One block shares out the oil for a subsea drill: 57 L/min to its spindle and 9.5 L/min to its feed, at 103 bar.

Datum: middle of the base on the deck; x outward, z up, in mm. All ports are G1/2.

Pressure:
- in from above at x −70, y 0
- to the feed valve, +y side, x −70, z 18
- to the spindle, −y side, x 46, z 64

Return, up to 40 bar:
- from the spindle, −y side, x −70, z 18
- from the feed, +y side, x 46, z 18
- relief valve, −y side, x 46, z 18
- out at the +x end, y −18, z 18

The deck has M8 threads at x −23, y ±31. Room: 200 long, 100 wide, 100 high. Seawater all round. 12 a year.

Pressure comes in at the inner end but leaves for the spindle at the outer end, and the spindle's return also runs from the inner end to the outer one. Seen from above, the two ways cross. I set them at different heights and drill both from the outer end.

Pressure drops from the top port to z 18 for the feed valve. On its way it meets a 14 mm bore at z 64, which leads to the spindle's port. The return runs in an 11 mm bore at z 18, y −18, from the spindle's port through the outer cross gallery to the outlet. Where it passes the pressure bore, 6.5 mm of steel remains; beside the screw hole it is 3 mm, at return pressure only.

The block is 176 × 78 × 88 mm, milled from 316 stainless, so damaged paint can't start rust at a port. Cross galleries are 12 mm. A G3/8 plug closes the upper bore, and two spare G1/2 ports are plugged. Two 9 mm holes take the deck screws.

CAD program (build123d, mm):

```python
"""Crossover block."""

from build123d import *

G38 = (16.662, 1.337, 15.25)
G12 = (20.955, 1.814, 19)
CLEAR = {6: 6.6, 8: 9, 10: 11, 12: 13.5, 20: 22}  # clearance holes
PORT_DEEP = 15
BLOCK_L, BLOCK_W, BLOCK_H, BLOCK_SCREWS = 176, 78, 88, [(-23, 31), (-23, -31)]
P_X, T_X, LOW, HIGH, END_PORT_Y, BLOCK_BORE, END_BORE, LONG_BORE = -70, 46, 18, 64, 18, 12, 11, 14
DOWN, UP = (Align.CENTER, Align.CENTER, Align.MAX), (Align.CENTER, Align.CENTER, Align.MIN)
PX = (1, 0, 0)
PZ = (0, 0, 1)


def facing(normal, points):
    """Places on a face with that outward normal."""
    return Locations(*[Plane(p, z_dir=normal).location for p in points])


def on_top(points, z):
    return facing(PZ, [(x, y, z) for x, y in points])


def hole(d, depth):
    Cylinder(d / 2, depth, align=DOWN, mode=Mode.SUBTRACT)


def drilled(d, depth):
    """A hole that ends in the drill's point."""
    hole(d, depth)
    with Locations((0, 0, -depth)):
        Cone(0, d / 2, 0.3 * d, align=DOWN, mode=Mode.SUBTRACT)


def tapped(thread, depth):
    """A blind thread, drilled three pitches deeper."""
    hole(thread[0], depth)
    hole(thread[2], depth + 3 * thread[1])


BLOCK_GALLERIES = [(P_X, LOW), (T_X, LOW), (T_X, HIGH)]  # inner, outer and upper


def ported_block(shut=None):
    """The block before its two long bores are drilled. The side port "shut" (x, side) isn't drilled through to the middle."""
    with BuildPart() as block:
        Box(BLOCK_L, BLOCK_W, BLOCK_H, align=UP)
        for way in (1, -1):
            for x, z in BLOCK_GALLERIES:
                with facing((0, way, 0), [(x, way * BLOCK_W / 2, z)]):
                    tapped(G12, PORT_DEEP)
                    if (x, way) != shut:
                        hole(BLOCK_BORE, BLOCK_W / 2)
        with facing(PX, [(BLOCK_L / 2, y, LOW) for y in (END_PORT_Y, -END_PORT_Y)]):
            tapped(G12, PORT_DEEP)
            hole(END_BORE, BLOCK_L / 2 - T_X)
        with on_top([(P_X, 0)], BLOCK_H):
            tapped(G12, PORT_DEEP)
            hole(BLOCK_BORE, BLOCK_H - LOW + BLOCK_BORE / 2 + 1)
        with on_top(BLOCK_SCREWS, BLOCK_H):
            hole(CLEAR[8], BLOCK_H)
    return block.part


with BuildPart() as block:
    add(ported_block(shut=(P_X, -1)))
    with facing(PX, [(BLOCK_L / 2, 0, HIGH)]):
        tapped(G38, PORT_DEEP)
        drilled(LONG_BORE, BLOCK_L / 2 - P_X)
    with facing(PX, [(BLOCK_L / 2, -END_PORT_Y, LOW)]):
        drilled(END_BORE, BLOCK_L / 2 - P_X)

result = block.part
```
